Design the button that a user pushes to switch an audio unit on and off. It works a latching switch at the rear through a rod. Millimetres, counted backward from the panel's front face.
- The guide is a rectangular bore, 18.4 x 15 at its narrowest, from -0.5 to 6.
- The rod ends in a spigot of cross section, 5 across with arms 2 wide, which reaches from 9 forward to 3 and has a 0.4 chamfer at its tip. Behind 9 the rod is 179 long, and its ribs widen to 11 x 10 and can take the push.
- Stroke 3.5; the face must stay proud of the panel when latched.
- The button may not be pulled out through the front, nor off its rod.
- It survives a 50 N shove.
- Fitted by hand from the front, before the panel and its guide go on. 4,000 a year.

It is a hollow ABS cap, 18 x 14.6 mm at the rim and 14 mm long, with 1.5 mm walls and half a degree of draft. With its rim at 9 mm, the face stands 5 mm proud of the panel, and 1.5 mm when pushed in. In the guide it has about 0.25 mm a side.

A flange of 20 x 16.6 mm round the rim is too large for the bore. It meets the guide after 1.8 mm of forward movement, or after 5.3 mm when the latched switch holds the rod back. The spigot sits 6 mm deep, so then only 0.7 mm of it stays in the socket, and 0.4 mm of that is chamfer. A moulded rod of 179 mm can easily come out 0.3 mm short, so as drawn a pull on the latched button may part the two. The flange must grow forward, from 1.2 to 2.2 mm thick: it then meets the guide after 0.8 mm, or 4.3 mm when latched, and 1.7 mm of the spigot stays in, 1.3 mm of it at full width.

Inside, a central boss runs from the roof to the rim. Its round socket is 4.91 mm wide, so the four arms of the 5 mm spigot press in by hand. The shove does not rest on that grip: the rod's rib ends bear on the boss, on about 7.6 mm², which gives 6.6 MPa at 50 N. Above the socket the boss stays cored, to avoid a thick lump behind the visible face.

The model, in CadQuery:

```python
"""Power button. Its flange cannot pass the guide, which keeps the button in the unit.

z = 0 is the rim, 9 mm behind the panel's front face, and z points forward, to the button's face.
"""

import cadquery as cq

WALL = 1.5
COVE = 0.4
FINE_DRAFT = 0.5
SPIGOT_PRESS = 0.09
SPIGOT_D = 5
SOCKET_L = 6
BUTTON = (18, 14.6)
BUTTON_H = 14


def cove(moulding, z):
    """Rounds the inside corners that lie at one height."""
    return moulding.edges().filter(lambda e: abs(e.Center().z - z) < 0.01).fillet(COVE)


def drafted(size, height, draft):
    """A block that narrows upward."""
    return cq.Workplane("XY").rect(*size).extrude(height, taper=draft)


def cap(size, height, skirt, draft):
    """A hollow key top, open at z = 0."""
    cavity = (
        drafted([s - 2 * skirt for s in size], height - WALL, draft)
        .edges("not #Z")
        .filter(lambda e: e.Center().x * e.Center().y < 0)
        .fillet(0.7)
    )
    return (
        drafted(size, height, draft)
        .edges("not #Z")
        .fillet(1.2)
        .faces(">Z")
        .edges()
        .fillet(0.6)
        .cut(cavity)
    )


opening = (
    cq.Workplane("XY")
    .rect(*[s - WALL for s in BUTTON])
    .extrude(1.2)
    .edges("|Z")
    .fillet(1)
)
flange = (
    cq.Workplane("XY")
    .rect(*[s + 2 for s in BUTTON])
    .extrude(1.2)
    .edges("|Z")
    .fillet(1.5)
    .cut(opening)
)

button = (
    flange
    .union(cap(BUTTON, BUTTON_H, WALL, FINE_DRAFT))
    .union(cq.Workplane(obj=cq.Solid.makeCone(3.4, 3.52, BUTTON_H - WALL)))
    .cut(cq.Workplane("XY").circle((SPIGOT_D - SPIGOT_PRESS) / 2).extrude(SOCKET_L + 0.5))
    .cut(cq.Workplane(obj=cq.Solid.makeCone(2.44, 2.3, BUTTON_H - WALL)))
)

result = cove(button, BUTTON_H - WALL)
```
